Two battery packs ride on top of a spraying drone, and this part carries them. Datum: the centre of the hub, x right, y rearward.

Each pack is 74 mm wide, 180 mm long and weighs 1.93 kg. They lie lengthwise, centred at x ±73, y 28, each on a 5 mm foam pad that is glued to this part and cut out round the two screw heads beneath the pack. Two straps, 20 mm wide and 1.5 mm thick, go round each pack at y −35 and y 97, and must pull straight down its sides. The support is six M3 screws, 96 mm from the centre at 0°, 60° and so on, each over a spacer, 6 mm across, that leaves 3 mm free below for the straps.

Connectors on the roof reach back to y −100, and a mast foot begins at y 133. Landings reach 3 g, so the packs press down with 114 N together. It works in the wet, and every gram counts. Build rate: 100 a year.

The load is modest, 114 N spread over six supports, and weight matters, so I use 2 mm phenolic laminate, cut flat.

The sheet is 236 × 212 mm, centred at y 15. It reaches 8 mm past each pack's outer side and 3 mm past the rear, and stays clear of the connectors and the mast. Eight strap slots, 3 × 22 mm, give the strap 1 mm at each edge. The two slots of a pair have their inner edges 74 mm apart, exactly the pack's width, so the strap runs straight down and can't let the pack shift sideways. Outside the outermost slots 5 mm of sheet remains.

Between the packs nothing rests on the tray. Seven slots of 46 × 12 mm take weight out there, and 10 mm of sheet stays between them and the strap slots.

CAD program (CadQuery, mm):

```python
"""Battery tray."""

from math import cos, radians, sin
import cadquery as cq

CLEAR = {2.5: 2.9, 3: 3.4, 4: 4.5, 5: 5.5, 6: 6.6}  # ISO 273, medium
ARMS = 6
PLATE_T = 2
POST_R = 96
TRAY = (236, 212)
TRAY_Y = 15
PACK = (74, 180, 65)
PACK_X = 73
STRAP_Y = (-35, 97)
STRAP_W = 20


def polar(r, angle):
    return r * cos(radians(angle)), r * sin(radians(angle))


def circle_of(r, count, start=0):
    return [polar(r, start + 360 * k / count) for k in range(count)]


POSTS = circle_of(POST_R, ARMS)

plate = (
    cq.Workplane("XY")
    .center(0, TRAY_Y)
    .rect(*TRAY)
    .extrude(PLATE_T)
    .edges("|Z")
    .fillet(8)
    .faces(">Z")
    .workplane(origin=(0, TRAY_Y, PLATE_T))
    .rarray(1, 22, 1, 7)  # lightening slots
    .slot2D(46, 12)
    .cutThruAll()
    .faces(">Z")
    .workplane(origin=(0, 0, PLATE_T))
    .pushPoints(POSTS)
    .hole(CLEAR[3])
)

strap_slots = (
    cq.Workplane("XY")
    .pushPoints(
        [
            (side * PACK_X + edge * (PACK[0] + 3) / 2, y)
            for side in (-1, 1)
            for y in STRAP_Y
            for edge in (-1, 1)
        ]
    )
    .rect(3, STRAP_W + 2)
    .extrude(PLATE_T)
    .edges("|Z")
    .fillet(0.8)
)

result = plate.cut(strap_slots)
```
